A breaker's handle has to push a small steel catch through this part, in a space between x 12 and x 15.3 mm, measured across the pole from its left face. The handle's side face is at x 12, with a 1.6 mm hole running in from it. The catch is 1.2 mm thick, from x 10.2 to 11.4, also with a 1.6 mm hole. The two hole centres are 10.2 mm apart when the breaker is on. Behind the catch a plate, x 8.1 to 10.1, has a curved slot 1.9 mm wide; the part must reach into it, as the slot's ends limit the catch's swing. The push is 48 N, and both joints turn at every operation. 180,000 a year.

Two pivots, a side offset and a stop pin can all be one bent wire. I use 1.5 mm spring wire in a flat U: a shank 10.2 mm between leg centres and two parallel legs, which turn in the 1.6 mm holes without separate pins.

The shank's centre is at x 14.5, so it passes outside the handle's face and its outer side stays at 15.25. Each leg is 6.5 mm long from that centre and ends at x 8. One sits 4 mm deep in the handle; the other goes through the catch and across the plate's slot, where it acts as the stop.

The push acts beside the shank, which bends it: 48 N × 3.7 mm on 1.5 mm wire gives about 540 MPa. Soft wire would yield, but hard-drawn 301 does not. The bends have a 2.2 mm radius on the centre line, so the legs are straight again before they enter the holes.

The part in OpenSCAD (millimetres):

```openscad
// Link. The origin is where the centre lines of the shank and the catch's leg meet, at x 14.5 in the pole.
// x runs as in the pole; the handle's leg lies toward -y.

$fn = 96;

AXLE = [70, 55];
PIVOT = [55, 50];
CRANK_R = 4.3;
CRANK_ANGLE = 174;
KNEE = [1, 8.5];
LINK_D = 1.5;
LINK_BEND = 2.2;
LINK_LEG = 6.5;
eps = 0.01;

function turned(point, angle, about = [0, 0]) =
    let (c = cos(angle), s = sin(angle))
    about + [point[0] * c - point[1] * s, point[0] * s + point[1] * c];

function crank(handle) = turned([CRANK_R, 0], CRANK_ANGLE + handle, AXLE);

CRANK_ON = crank(0);
KNEE_ON = turned(KNEE, 0, PIVOT);
LINK_L = norm(CRANK_ON - KNEE_ON);

// A quarter turn of wire, from +x to +y about the origin.
module bend(diameter, radius) {
    rotate_extrude(angle = 90)
        translate([radius, 0])
            circle(d = diameter);
}

// A wire that is bent at its corners.
module link() {
    // Legs
    for (y = [0, -LINK_L])
        translate([-LINK_LEG, y, 0])
            rotate([0, 90, 0])
                cylinder(d = LINK_D, h = LINK_LEG - LINK_BEND + eps);

    // Span between the bends
    translate([0, -LINK_BEND + eps, 0])
        rotate([90, 0, 0])
            cylinder(d = LINK_D, h = LINK_L - 2 * LINK_BEND + 2 * eps);

    // Bends
    translate([-LINK_BEND, -LINK_BEND, 0])
        bend(LINK_D, LINK_BEND);
    translate([-LINK_BEND, -LINK_L + LINK_BEND, 0])
        rotate([0, 0, -90])
            bend(LINK_D, LINK_BEND);
}

link();
```
